At each end of a folding drone, two arms swing by hand on upright hinges. One spring between them must hold both arms, open or folded.

Datum: midway between the hinges, on the line that joins their axes.

- Hinge axes: 12.6 mm to each side.
- Arm roots: 5.1 mm radius, with upright notches of about 1.9 mm radius centred 6.3 mm from the hinge axis, 90° apart.
- Holding torque: about 65 mN m per arm. The rotor's reaction is 3.9 mN m at most.
- Seat: an upright slot, 0.45 mm wide at its foot, its middle 7.1 mm from the datum line, with a peg 1.15 mm wide and 1 mm high in the middle of its foot.
- Height available: 5.55 mm.
- Each arm moves independently of the other.
- 100,000 a year.

A U of strip serves both arms: its base stands in the seat, and each leg ends in a rounded nose that drops into a notch. One piece then does the work of two springs and needs no screw, as a notch in its lower edge fits over the peg.

The nose has a 2 mm outer radius, slightly more than the notch's 1.9 mm. It therefore bears on both edges and leaves no play. To let an arm turn, it springs about 0.65 mm aside over the root.

The strip is 0.4 x 5.5 mm, which nearly fills the height. The force is an estimated 6.5 N, to be tested with the torque. Formed to its fitted shape, with its noses only touching the notches, the spring would press with nothing at rest and miss most of the torque. A leg gives about 13 N/mm, so the free shape, which the program draws, has each nose 6.5 / 13 = 0.5 mm further out, 8.65 mm from the middle instead of 8.15 mm. For that, the two bends at the base stop 5.5° short of square: the noses stand 5.3 mm beyond the bends' centres, and 5.3 x sin 5.5° = 0.5 mm. The noses are pinched in by as much while the arms are lowered over them. At the peg's notch, where 4.5 mm of height remains, bending is 6.5 x 7.1 / 0.12 = 385 MPa. Riding over the root adds 0.65 x 13 = 8.5 N, and the 15 N then bend it with about 890 MPa. Full-hard 301 stainless, which yields at about 965 MPa, still bears that, with little to spare; softer tempers don't.

It is blanked and formed from strip, with 1.6 mm inner bend radii.

CAD program (OpenSCAD, mm):

```openscad
// Detent spring.
// A U of spring strip, drawn free, with its legs splayed. The origin is the middle of the base, at its lower edge, 7.1 mm from the line that joins the hinge axes; the legs point to +y, toward that line.
// Each leg's nose is to press with 6.5 N into a notch of an arm's root, which it leaves at about 65 mN m

$fn = 96;

HINGE_Y = 66;
DETENT_T = 0.4;
DETENT_H = 5.5;
DETENT_R = 1.6;
DETENT_X = 6.85;
DETENT_Y = 58.9;
DETENT_RAMP = 40;
DETENT_FLAT = 0.4;
DETENT_TAIL = 0.5;
DETENT_SPLAY = 5.5;  // each free leg leans out by this angle, which sets its nose 0.5 mm further out than when fitted
DETENT_KEY = [1.2, 1];
eps = 0.01;

function polar(r, angle) = [r * cos(angle), r * sin(angle)];

function reverse(list) = [for (i = [len(list) - 1 : -1 : 0]) list[i]];

// One edge of the strip, offset to the left of its middle line by side.
function strip_edge(at, way, steps, side, r, i = 0) =
    i == len(steps) ? [at] :
    let (
        bend = steps[i][1],
        turn = sign(bend),
        corner = at + polar(steps[i][0], way),
        radius = r - turn * side,
        centre = corner + polar(radius, way + 90 * turn),
        n = ceil(abs(bend) * $fn / 360),
        arc = [for (k = [1 : 1 : n - 1]) centre + polar(radius, way - 90 * turn + bend * k / n)],
        end = bend == 0 ? corner : centre + polar(radius, way - 90 * turn + bend)
    )
    concat([at], bend == 0 ? [] : [corner], arc,
           strip_edge(end, way + bend, steps, side, r, i + 1));

// The edge view of a strip: each step is a straight length and the bend after it.
module bent_strip(start, heading, steps, t, r) {
    left = strip_edge(start + polar(t / 2, heading + 90), heading, steps, t / 2, r + t / 2);
    right = strip_edge(start - polar(t / 2, heading + 90), heading, steps, -t / 2, r + t / 2);
    polygon(concat(left, reverse(right)));
}

r = DETENT_R + DETENT_T / 2;
leg = HINGE_Y - DETENT_Y - r - 2 * r * sin(DETENT_RAMP) - DETENT_FLAT * cos(DETENT_RAMP);

// From the tip of one leg to the tip of the other.
detent_steps = [
    [DETENT_TAIL, 2 * DETENT_RAMP],
    [DETENT_FLAT, -DETENT_RAMP],
    [leg, 90 - DETENT_SPLAY],
    [2 * (DETENT_X - r), 90 - DETENT_SPLAY],
    [leg, -DETENT_RAMP],
    [DETENT_FLAT, 2 * DETENT_RAMP],
    [DETENT_TAIL, 0]
];

// How far from the drone's middle the spring's noses reach when fitted.
detent_nose = DETENT_X + DETENT_T / 2 + (2 * DETENT_R + DETENT_T) * (1 - cos(DETENT_RAMP))
    + DETENT_FLAT * sin(DETENT_RAMP);

module detent_spring() {
    fitted_tip = [r - detent_nose + DETENT_T / 2, HINGE_Y - DETENT_Y]
        + polar(r, 180 - DETENT_RAMP) + polar(DETENT_TAIL, 90 - DETENT_RAMP);
    bend = [r - DETENT_X, r];  // the centre of the bend about which the leg leans out
    arm = fitted_tip - bend;
    tip = bend + arm[0] * polar(1, DETENT_SPLAY) + arm[1] * polar(1, DETENT_SPLAY + 90);

    difference() {
        linear_extrude(DETENT_H)
            bent_strip(tip, 270 - DETENT_RAMP + DETENT_SPLAY, detent_steps, DETENT_T, DETENT_R);
        translate([-DETENT_KEY[0] / 2, -1, -eps])
            cube([DETENT_KEY[0], 2, DETENT_KEY[1] + eps]);
    }
}

detent_spring();
```
